We need a removable lid for a 7U rack module, off at every service and finger-safe when on. Take x from the module's middle, y back from its front face, z up from its underside.

The front panel's top flange covers y=0 to 18 with its underside at z=308.8. Three countersunk M3 screws come down through it at x=0 and ±196, y=9.5, and need threads in the lid. The panel's side flanges also end at y=18.

The side walls' outer faces are at x=±214.8, with M4 threads at z=296, y=45, 220 and 395. The rear panel's outer face is at y=428.5, with M4 threads at z=296, x=0 and ±150. Nothing may rise above z=310.3 or stand outside x=±225.

The lid must be earthed through its screws. It is visible, so it needs a decent finish. Quantity: 1,000 a year.

The front edge has to go under a flange while the other three edges wrap down outside the case. I make it from one 1.5 mm galvanised sheet, laser cut, with three skirts folded down.

The top lies at z=308.8. A plain strip 425 mm wide runs forward to y=3, so the lid slides under the flange and the M3 screws pull it up against it. Their clinch nuts sit in that strip.

The side skirts start at y=19, 1 mm behind the panel's flanges. Their inner faces are 430 mm apart, 0.2 mm clear of each wall. All skirts are 22 mm deep, which leaves the 4.5 mm screw holes at z=296 well inside the edge. The rear corners stay open, so nothing is welded.

The lid is powder coated for looks. The screw seats are masked, so each M4 screw bears on bare zinc and earths the lid.

CAD program (FreeCAD, mm):

```python
"""Top cover. Its front edge slides under the front panel's flange."""

import math

import FreeCAD as App
import Part
from FreeCAD import Vector

SIDES = (-1, 1)
UP = Vector(0, 0, 1)
BACK = Vector(0, 1, 0)
CLEAR = {2.5: 2.9, 3: 3.4, 4: 4.5, 5: 5.5, 6: 6.6, 8: 8.4, 10: 11, 12: 13.5}
CLINCH = {3: (4.2, 6.3, 1.5), 4: (5.4, 7.9, 2), 5: (6.4, 8.7, 2), 6: (8.7, 11, 4), 8: (10.5, 12.7, 5.5)}  # hole, body, height
T = 1.5  # sheet; its cut edges are brushed, and drawn square
R = 1.5  # inside bend radius
BEND = R + T
HEIGHT = 310.3
WIDTH, DEPTH = 433, 430
HALF = WIDTH / 2
ROOF = HEIGHT - T  # top of the cover
FLANGE = 18
COVER_SKIRT, COVER_SCREW_Z = 22, 296
COVER_SCREW_Y, COVER_SCREW_X = (45, 220, 395), (-150, 0, 150)
TOP_SCREW_X, TOP_SCREW_Y = (-196, 0, 196), 9.5

# each screw: a point on the outer face, and the way that face looks
SKIRT_SCREWS = [(Vector(s * HALF, y, COVER_SCREW_Z), Vector(s, 0, 0)) for s in SIDES for y in COVER_SCREW_Y]
TAIL_SCREWS = [(Vector(x, DEPTH, COVER_SCREW_Z), BACK) for x in COVER_SCREW_X]
TOP_SCREWS = [(Vector(x, TOP_SCREW_Y, ROOF), UP) for x in TOP_SCREW_X]


def rounded(points, radius):
    """Edges along a path, with its square corners rounded."""
    edges, last = [], points[0]
    for a, p, b in zip(points, points[1:], points[2:]):
        u = (a - p).normalize() * radius
        v = (b - p).normalize() * radius
        middle = p + (u + v) * (1 - math.sqrt(0.5))
        edges.append(Part.LineSegment(last, p + u).toShape())
        edges.append(Part.Arc(p + u, middle, p + v).toShape())
        last = p + v
    edges.append(Part.LineSegment(last, points[-1]).toShape())
    return edges


def folded(outer, inner):
    """Section of a folded sheet, between the paths of its outer and inner faces."""
    edges = rounded(outer, BEND)
    edges.append(Part.LineSegment(outer[-1], inner[-1]).toShape())
    edges += rounded(inner[::-1], R)
    edges.append(Part.LineSegment(inner[0], outer[0]).toShape())
    return Part.Face(Part.Wire(edges))


def pierce(places, d, depth=T):
    """Holes from the face at each place into the metal."""
    return [Part.makeCylinder(d / 2, depth, point, way * -1) for point, way in places]


low, start, flat = ROOF - COVER_SKIRT, FLANGE + 1, HALF - BEND - 1

# roof and side skirts
sides = folded(
    [Vector(x, start, z) for x, z in [(HALF, low), (HALF, ROOF), (-HALF, ROOF), (-HALF, low)]],
    [Vector(x, start, z) for x, z in [(HALF - T, low), (HALF - T, ROOF - T), (T - HALF, ROOF - T), (T - HALF, low)]],
).extrude(BACK * (DEPTH - BEND - 1 - start))

# roof and tail skirt
tail = folded(
    [Vector(-flat, y, z) for y, z in [(DEPTH, low), (DEPTH, ROOF), (BEND, ROOF)]],
    [Vector(-flat, y, z) for y, z in [(DEPTH - T, low), (DEPTH - T, ROOF - T), (BEND, ROOF - T)]],
).extrude(Vector(2 * flat, 0, 0))

cover = sides.fuse(tail).removeSplitter()
cover = cover.cut(pierce(SKIRT_SCREWS + TAIL_SCREWS, CLEAR[4]) + pierce(TOP_SCREWS, CLINCH[3][0]))

result = cover
Part.show(result)
```
